Two square steel tubes telescope to form an outdoor post, and this part fills the gap between them, lines them up and sheds rain from the outer tube's rim. Taking the outer tube's rim as datum, that tube is 80 mm outside and 78 mm inside, and the 60 mm inner tube must come to rest 160 mm below the rim; both have 0.08 mm of paint on each face. M6 screws on two opposite sides, 25 and 135 mm below the rim, each clamp the tubes with 3.3 kN through a knurled steel spacer 13 mm in diameter and 8.6 mm long, which this part must hold in place while customers push the post together by hand; 40,000 are needed a year.

The steel spacers take the clamp, so this part only locates, and UV-stabilised polypropylene will do. At this volume it is injection moulded.

- **Outside:** a 68 mm square body with sixteen ribs reaching 77.2 mm, 0.4 mm a side inside the outer tube. The ribs taper over their lowest 10 mm to lead in.
- **Spacers:** four conical bosses with 12.9 mm holes grip them by 0.1 mm. The bosses stop 1 mm short of the ribs' height, so they don't catch on the rim.
- **Bore:** 0.55° of draft over the 135 mm from ledge to upper screws would open a plain bore by 1.3 mm a side. Instead the corners taper one way and the middles of the faces the other. Both come down to 60.8 mm, the corners at the bottom and the middles near the top.
- **Ledge:** 3 mm thick, it stops the inner tube at 160 mm, which lines up the screw holes.
- **Flange:** 84 mm wide, it covers the rim and slopes outward to shed rain.

CAD program (FreeCAD, mm):

```python
"""Sleeve. Ribbed bush between the columns; the screws clamp both columns onto the steel spacers in its bosses.
The middles of its bore hold the upper column at the top, and its corners at the bottom, on the ledge."""

from math import radians, tan

import FreeCAD as App
import Part
from FreeCAD import Vector

WALL, TUBE_R = 1, 2  # wall of the lower column, and corner of both columns
LOWER_W, UPPER_W = 80, 60
UPPER_LAP, LEDGE_T, LEDGE_W = 160, 3, 52  # the upper column stands on the sleeve's ledge
SLEEVE_W, STRIP_W = 68, 20
SLEEVE_PLAY = 0.4  # a side, inside and outside: 0.3 over the powder coat
BOSS_ROOT, BOSS_TOP = 19, 16  # the sleeve's bosses are cones, which lead into the lower column
COLUMN_SPACER_D, SPACER_LEAD, SPACER_GRIP = 13, 1, 0.1  # knurled steel spacer in each boss, its chamfers and its press fit
RIB_W, RIBS, RIB_LEAD = 2.5, (-27, -12, 12, 27), 10
FLANGE_W, FLANGE_H, FLANGE_LAND = 84, 7, 2
JOINT_SCREWS = (25, 135)  # below the lower column's rim
DRAFT = 0.55  # of the mouldings

ORIGIN, X_AXIS, Z_AXIS = Vector(0, 0, 0), Vector(1, 0, 0), Vector(0, 0, 1)


def square(width, z):
    """A square section with sharp corners, at this height."""
    h = width / 2
    return Part.makePolygon([Vector(x, y, z) for x, y in ((-h, -h), (h, -h), (h, h), (-h, h), (-h, -h))])


def rounded_square(width, radius, z):
    """A square section with round corners, at this height."""
    half, centre = width / 2, width / 2 - radius
    side = Part.makeLine(Vector(half, -centre, z), Vector(half, centre, z))
    corner = Part.makeCircle(radius, Vector(centre, centre, z), Z_AXIS, 0, 90)
    return Part.Wire([edge.rotated(ORIGIN, Z_AXIS, turn) for turn in range(0, 360, 90) for edge in (side, corner)])


def sleeve_cross(width, top):
    """A cross through the middles of the sleeve's faces: it narrows from the foot up, to this width at the top."""
    height = top + UPPER_LAP + LEDGE_T
    inset = height * tan(radians(DRAFT))
    x, x2 = width / 2 + inset, width / 2
    y, y2 = STRIP_W / 2, STRIP_W / 2 - inset
    # a wedge narrows along Y, so it is stood up
    strip = Part.makeWedge(-x, top - height, -y, -y2, -x2, x, top, y, y2, x2).rotated(ORIGIN, X_AXIS, 90)
    return strip.fuse(strip.rotated(ORIGIN, Z_AXIS, 90))


outer, foot, waist = LOWER_W / 2 - WALL - SLEEVE_PLAY, -UPPER_LAP - LEDGE_T, -JOINT_SCREWS[0]
bore = UPPER_W + 2 * SLEEVE_PLAY

rib_profile = [(SLEEVE_W / 2, foot), (outer, foot + RIB_LEAD), (outer, 0), (SLEEVE_W / 2, 0), (SLEEVE_W / 2, foot)]
rib = Part.Face(Part.makePolygon([Vector(x, -RIB_W / 2, z) for x, z in rib_profile])).extrude(Vector(0, RIB_W, 0))

flange = Part.makeLoft(
    [
        rounded_square(FLANGE_W, TUBE_R, 0),
        rounded_square(FLANGE_W, TUBE_R, FLANGE_LAND),
        rounded_square(SLEEVE_W - 2, TUBE_R, FLANGE_H),
    ],
    True,
    True,
)
body = Part.Face(rounded_square(SLEEVE_W, TUBE_R, 0)).extrude(Vector(0, 0, foot))
sleeve = flange.fuse(body)

ribs = []
for turn in range(0, 360, 90):
    for y in RIBS:
        ribs.append(rib.translated(Vector(0, y, 0)).rotated(ORIGIN, Z_AXIS, turn))

bosses = []
for s in (1, -1):
    for drop in JOINT_SCREWS:
        boss = Part.makeCone(
            BOSS_ROOT / 2,
            BOSS_TOP / 2,
            outer - SPACER_LEAD - SLEEVE_W / 2,
            Vector(s * SLEEVE_W / 2, 0, -drop),
            Vector(s, 0, 0),
        )
        bosses.append(boss)
sleeve = sleeve.multiFuse(ribs + bosses).removeSplitter()

spread = (UPPER_LAP + FLANGE_H) * tan(radians(DRAFT))
cavity = Part.makeLoft(
    [
        rounded_square(bore, 1, -UPPER_LAP),
        rounded_square(bore + 2 * spread, 1 + spread, FLANGE_H),
    ],
    True,
    True,
)
sleeve = sleeve.cut(cavity)

sleeve = sleeve.fuse(sleeve_cross(SLEEVE_W - 3.5, 0)).cut(sleeve_cross(bore, waist))

mouth = bore - 2 * waist * tan(radians(3))
lead_in = Part.makeLoft([square(bore, waist), square(mouth, 0)], True, True)
sleeve = sleeve.cut(lead_in)

ledge_opening = Part.makeBox(LEDGE_W, LEDGE_W, LEDGE_T, Vector(-LEDGE_W / 2, -LEDGE_W / 2, foot))
sleeve = sleeve.cut(ledge_opening)

for drop in JOINT_SCREWS:
    spacer_hole = Part.makeCylinder(
        (COLUMN_SPACER_D - SPACER_GRIP) / 2, 2 * outer, Vector(-outer, 0, -drop), X_AXIS
    )
    sleeve = sleeve.cut(spacer_hole)

result = sleeve.removeSplitter()
Part.show(result)
```
